A tilting camera is driven through a flat gear train on the side of its fork. The middle gear is yours. Heights are from the fork's side face.

- Driving gear: 20 teeth, module 0.5, axis 22 mm away on one side.
- Driven gear: 36 teeth, axis 26 mm away on the other side, in line. Both run between 0.8 and 3.8 mm.
- A fixed stainless post carries your gear: 5.95 mm across, rising from a 9 mm collar that ends at 0.7 mm. Its top is at 4.3 mm, with a 0.3 mm chamfer.
- Above lies a cover with its floor at 4 mm and a 28 mm opening over the post. A cap fills the opening, with its face at 4.5 mm. The pocket in the cover is 36.6 mm across.

Tooth force reaches 100 N when the motor's clutch slips. The gear turns at under 4 rpm, to and fro, in greased, dry gas. 100 a year.

The two axis distances fix 68 teeth of module 0.5, 35 mm over the tips. The gear bridges the gap between its neighbours and leaves their ratio alone.

At under 4 rpm it needs no rolling bearing. Brass runs directly on the stainless post in a 6 mm bore. The two tooth forces add up to 200 N. Between the bore's lead-in and the post's chamfer 2.9 mm bear, which gives 200 / (5.95 x 2.9) = 12 N/mm² in the bore. Brass also makes the gear easy to turn and hob. At 100 N the tooth root sees about 160 N/mm², but only when the clutch slips.

The teeth are 3 mm wide and lie level with the neighbours'. A 10 mm boss stands 0.6 mm above them, to 4.4 mm. Between collar and cap the gear has 0.2 mm of end play in all, and it can rub on the cap only with the small boss. The rim clears the cover's floor by 0.2 mm, or 0.1 mm with the boss on the cap, as long as the gear sits square. Tooth forces hold it so, as they act within the bore's length. Unloaded, the 0.05 mm of play in the bore lets it tip by 17.5 x 0.05 / 2.9 = 0.3 mm at the rim, which can then touch the floor. Only the gear's own 23 g press it there, which does no harm in grease.

CAD program (CadQuery, mm):

```python
"""Tilt idler.

z = 0 is the gear's lower face, 0.8 mm above the fork's side face, and Z points away from the fork.
CAP_X and TILT_GEAR_X are measured from the fork's middle.
"""

from math import acos, cos, degrees, pi, radians, sin, tan
import cadquery as cq

FORK_W = 61
SHELL_T = 7
PAD_T = 0.5
CAP_X = FORK_W / 2 + SHELL_T + PAD_T  # the round cap's screw clamps the cover to the fork, through the idler's post
CAP_SPIGOT = 3
TILT_M = 0.5
TILT_TEETH = (20, 68, 36)
TILT_GEAR_X = 31.3
TILT_GEAR_W = 3


def polar(r, angle):
    return r * cos(radians(angle)), r * sin(radians(angle))


def half_tooth(m, teeth, r, backlash):
    """Half the angle that an involute tooth of 20 degrees spans at radius r."""
    involute = lambda a: tan(a) - a
    base = m * teeth / 2 * cos(radians(20))
    return degrees((pi * m / 2 - backlash) / (m * teeth) + involute(radians(20)) - involute(acos(min(base / r, 1))))


def backlash(m):
    return round(0.08 * m + 0.02, 2)


def toothed(m, teeth):
    """The outline of a spur gear, with a tooth on +X."""
    root, tip = m * (teeth / 2 - 1.25), m * (teeth / 2 + 1)
    middle = (root + tip) / 2
    foot, waist, crest = [half_tooth(m, teeth, r, backlash(m)) for r in (root, middle, tip)]
    outline = cq.Workplane("XY").moveTo(*polar(root, -foot))
    for k in range(teeth):
        at = lambda r, a: polar(r, 360 * k / teeth + a)
        outline = (
            outline.threePointArc(at(middle, -waist), at(tip, -crest))
            .threePointArc(at(tip, 0), at(tip, crest))
            .threePointArc(at(middle, waist), at(root, foot))
            .threePointArc(at(root, 180 / teeth), at(root, 360 / teeth - foot))
        )
    return outline.close()


hub = CAP_X - CAP_SPIGOT - TILT_GEAR_X - 0.1
result = (
    toothed(TILT_M, TILT_TEETH[1])
    .extrude(TILT_GEAR_W)
    .union(cq.Workplane("XY").circle(5).extrude(hub))
    .faces("<Z")
    .workplane(origin=(0, 0, 0))
    .cskHole(6, 6 + 2 * 0.3, 90)
)
```
